- Last gear of a toy robot's drive, fixed on the wheel's axle. 120,000 a year.
- Datum: inner face of the teeth; depths run outward.
- Driven at 3.5 to 1 by ten teeth, module 0.5, shift +0.3, 11.25 mm away, from −0.4 to 3.5.
- On that same shaft a gear 16.7 mm across turns between −2.4 and −0.4.
- Axle: steel, 2.4 mm, with a knurl 0.1 mm proud from −3.6 to 2.85. It steps up to 3 mm at 3.65. The gear goes on from the inner end.
- Case: an acetal face at 3.8 with a 3.1 mm hole, and a boss at −4.15. The room round the teeth has a radius of 9.5.
- Loads: 0.14 N m; and a child pulls the wheel, so the axle, outward with 90 N. This gear alone holds it.

This gear is also the axle's anchor. A pull outward moves the axle's step away from it, so only the press fit holds, and I make the hub long: 7.65 mm in all, with a 2.32 mm bore. The knurl bites over 6.45 mm, or 49 mm². A pull of 90 N gives 1.9 MPa there, and 0.14 N m gives 2.4.

Inward the hub is slim, 5.4 mm, because the neighbouring gear leaves a radius of only 2.9. About 0.15 mm of clearance remains. Outward it is 6 mm, and its end bears on the case round the 3.1 mm hole: 21 mm², 4.3 MPa. It stops 0.15 mm short of that face so that it runs free.

It has 35 teeth, 3.4 mm wide and shifted in by 0.3 to suit the pinion, moulded in acetal. A recess in the outer face thins the web to 2 mm, nearer to the rim's thickness, so the teeth shrink evenly.

The model, in FreeCAD:

```python
"""Output gear."""

import FreeCAD as App
import Part
from FreeCAD import Vector
from math import acos, cos, pi, radians, sin, tan

DRAFT = 0.6  # degrees, on bosses, ribs and bores
LEAD_IN = 0.3  # at the mouths of bores and the ends of shafts
AXLE_TIP = 2.4
KNURL_FIT = 0.08
CASE_FLOOR = 12
MODULE, PINION, SHIFT, BACKLASH = 0.5, 10, 0.3, 0.1
STAGES = [(35, 90), (32, 30), (30, 50), (30, 120)]  # from the axle to the motor: the wheel's teeth, the bearing of its pinion
GEAR_WS = (3.4, 2, 1.5, 1.5)  # face widths, from the axle to the motor
GEAR_Z = 2
GEAR_GAP = 0.4
GEAR_PLAY = 0.15
OUTPUT_HUB = 4


def post(x, y, root, tip, d, draft=DRAFT):
    """A boss or core pin along z, d across at its tip and wider toward its root."""
    length = abs(tip - root)
    return Part.makeCone(d / 2, d / 2 + length * tan(radians(draft)), length, Vector(x, y, tip), Vector(0, 0, root - tip))


def bore(x, y, mouth, end, d):
    """A round hole along z, with a lead-in at its mouth."""
    way = Vector(0, 0, 1 if end > mouth else -1)
    start = Vector(x, y, mouth)
    lead_in = Part.makeCone(d / 2 + LEAD_IN, d / 2, LEAD_IN, start, way)
    hole = Part.makeCylinder(d / 2, abs(end - mouth) - LEAD_IN, start + way * LEAD_IN, way)
    return lead_in.fuse(hole)


def toothed(teeth):
    """Involute teeth of 20 degrees with round roots; the pinions are shifted out, the wheels in by as much."""
    shift, r, pressure = SHIFT if teeth == PINION else -SHIFT, MODULE * teeth / 2, radians(20)
    base, tip, root = r * cos(pressure), r + MODULE * ((0.9 if teeth == PINION else 1) + shift), r - MODULE * (1.25 - shift)

    def half(radius):
        a = acos(min(base / radius, 1))
        return (MODULE * (pi / 2 + 2 * shift * tan(pressure)) - BACKLASH / 2) / (2 * r) + tan(pressure) - pressure - tan(a) + a

    def at(radius, way, k):
        angle = 2 * pi * k / teeth + way * half(radius)
        return Vector(radius * cos(angle), radius * sin(angle), 0)

    middle = 0.6 * base + 0.4 * tip
    edges = []
    for k in range(teeth):
        gap = (2 * k + 1) * pi / teeth
        edges += [
            Part.Arc(at(base, -1, k), at(middle, -1, k), at(tip, -1, k)).toShape(),
            Part.LineSegment(at(tip, -1, k), at(tip, 1, k)).toShape(),
            Part.Arc(at(tip, 1, k), at(middle, 1, k), at(base, 1, k)).toShape(),
            Part.Arc(at(base, 1, k), Vector(root * cos(gap), root * sin(gap), 0), at(base, -1, (k + 1) % teeth)).toShape(),
        ]
    return Part.Face(Part.Wire(edges))


def gear_z(k):
    """Where the wheel on shaft k begins; shaft 0 is the axle."""
    return GEAR_Z + sum(width + GEAR_GAP for width in GEAR_WS[k + 1:])


OUTPUT_END, OUTPUT_WEB = CASE_FLOOR - GEAR_PLAY - gear_z(0), 2

gear = toothed(STAGES[0][0]).extrude(Vector(0, 0, GEAR_WS[0]))
gear = gear.cut(post(0, 0, GEAR_WS[0], OUTPUT_WEB, 13))
gear = gear.multiFuse([post(0, 0, OUTPUT_WEB, OUTPUT_END, 6), post(0, 0, OUTPUT_WEB, -OUTPUT_HUB, 5.4)]).removeSplitter()
gear = gear.cut(bore(0, 0, OUTPUT_END, -OUTPUT_HUB, AXLE_TIP - KNURL_FIT))

result = gear.removeSplitter()
Part.show(result)
```
